A cargo quadcopter carries its load strapped to the belly. This plate closes the frame from below and takes the straps. Datum: aircraft centre, y toward the tail, mm.
- Four arm roots, 20 wide, lie on it along the diagonals. M3 screws pass up through plate and arms at radius 21.6, 32 and 70. At full thrust an arm's inner end presses down with up to 383 N.
- Two 20 mm straps cross the aircraft at y = ±50, each pulling down with 68 N.
- Posts stand above (±24.5, ±73), each reached by an M3 screw through a 10 mm spacer. A rubber pad, 19 across, is glued under each; a hard landing puts an estimated 270 N on it.
- A screw with a 5.7 mm head, above the plate's centre, must stay reachable from below.
- Dry, dusty fields. Yearly need: 1,000.

The plate ties the arm roots together and carries the load, so I want stiffness and toughness in a thin sheet: 6061-T6, 2.5 mm, cut by laser and anodised. It is flat, so the laser makes the whole shape but for the rounded edges of the strap slots.

Each strap goes down through two slots at x = ±21. They are 3.5 mm wide with 20.25 mm of straight length, so a 20 mm strap lies flat over the metal between them. The laser leaves the slots' edges square and sharp enough to chafe a loaded strap through; they need a radius of at least 0.5 mm. So before anodising, a corner-rounding cutter takes them to 1 mm on both faces, which allows for some error in its depth and leaves 0.5 mm of straight wall between the two roundings. Four ears reach out to the posts and end in a 9.5 mm radius, the same as the pads. Because each ear is screwed up to its post, the landing force passes straight through it and no ear works as a cantilever.

Material stays under the arms and along each side, where a 6 mm rail joins front and rear. The two triangles between arms and rails are cut out to save mass. A 12 mm hole in the middle lets a driver reach the centre screw.

The part in CadQuery (millimetres):

```python
"""Bottom plate. Ties the arm roots together and carries the payload; its four ears are screwed through spacers to the posts."""

import math
import cadquery as cq

ARM_ANGLES = {"front left": -45, "front right": -135, "rear right": 135, "rear left": 45}
BOTTOM_T = 2.5
M3_CLEAR = 3.2
STACK = 30.5


def both(points):
    """Points and their images across the centre line."""
    return [(s * x, *rest) for x, *rest in points for s in (1, -1)]


def quad(points):
    """Points and their images in all four quarters."""
    return [(x, s * y) for x, y in both(points) for s in (1, -1)]


def polar(r, angle):
    return r * math.cos(math.radians(angle)), r * math.sin(math.radians(angle))


WAIST_HALF = 58
CARGO_POST = (24.5, 73)
CARGO_POSTS = quad([CARGO_POST])  # their lower screws also tie the bottom plate
ARM_BOLTS = (32, 70)  # radii of the outer two screws through each arm
STACK_R = STACK / math.sqrt(2)
SHAFT_OPENING = 12
CARGO_Y, CARGO_SLOT = 50, (21, 22, 3.5)  # two 20 mm straps, each between the arm roots and a pair of posts; the slots' x, length less half a width, and width
SLOT_EDGE = 1  # radius on both faces, which spares the straps
CARGO_PAD = (19, 7, 6)  # outside, bore, thickness
EAR_R = CARGO_PAD[0] / 2
EAR_IN, EAR_OUT, EAR_END = CARGO_POST[0] - EAR_R, CARGO_POST[0] + EAR_R, CARGO_POST[1] + EAR_R
BOTTOM_SIDE = [(WAIST_HALF, 52, 6), (50, 60, 6), (EAR_OUT, 60, 6), (EAR_OUT, EAR_END, EAR_R), (EAR_IN, EAR_END, EAR_R), (EAR_IN, 68, 5)]
BOTTOM_WINDOW = [(14, 0, 14), (52, 38, 3)]  # half of one, between two arms and the side rail


def rounded(corners):
    """A polygon with a radius at each corner."""
    bends, points = [], [cq.Vector(x, y, 0) for x, y, _ in corners]
    for before, here, after, (_, _, r) in zip(points[-1:] + points, points, points[1:] + points[:1], corners):
        back, on = (before - here).normalized(), (after - here).normalized()
        half = math.acos(back.dot(on)) / 2
        reach = r / math.tan(half)
        bends.append((here + back * reach, here + (back + on).normalized() * (r / math.sin(half) - r), here + on * reach))
    last = bends[0][0]
    outline = cq.Workplane("XY").moveTo(last.x, last.y)
    for start, middle, end in bends:
        if start != last:
            outline = outline.lineTo(start.x, start.y)
        outline = outline.threePointArc((middle.x, middle.y), (end.x, end.y))
        last = end
    return outline.close()


def about_y(side):
    """The corners of one side, closed by their image in -x."""
    return side + [(-x, y, r) for x, y, r in side[::-1] if x]


def about_x(side):
    return side + [(x, -y, r) for x, y, r in side[::-1] if y]


def arm_holes():
    return [polar(r, a) for a in ARM_ANGLES.values() for r in (STACK_R, *ARM_BOLTS)]


windows = rounded(about_x(BOTTOM_WINDOW)).extrude(BOTTOM_T).mirror("YZ", union=True)
slots = (
    cq.Workplane("XY")
    .pushPoints(quad([(CARGO_SLOT[0], CARGO_Y)]))
    .slot2D(CARGO_SLOT[1] + CARGO_SLOT[2] / 2, CARGO_SLOT[2], 90)
    .extrude(BOTTOM_T)
)

plate = (
    rounded(about_y(about_x(BOTTOM_SIDE[::-1])))
    .extrude(BOTTOM_T)
    .cut(windows)
    .cut(slots)
    .pushPoints([(0, 0)])
    .circle(SHAFT_OPENING / 2)
    .cutThruAll()
    .pushPoints(arm_holes() + CARGO_POSTS)
    .circle(M3_CLEAR / 2)
    .cutThruAll()
)

# picked by the slots' round ends; the fillet runs on along their straight sides
result = (
    plate.edges("%CIRCLE")
    .filter(lambda e: abs(e.radius() - CARGO_SLOT[2] / 2) < 0.01)
    .fillet(SLOT_EDGE)
)
```
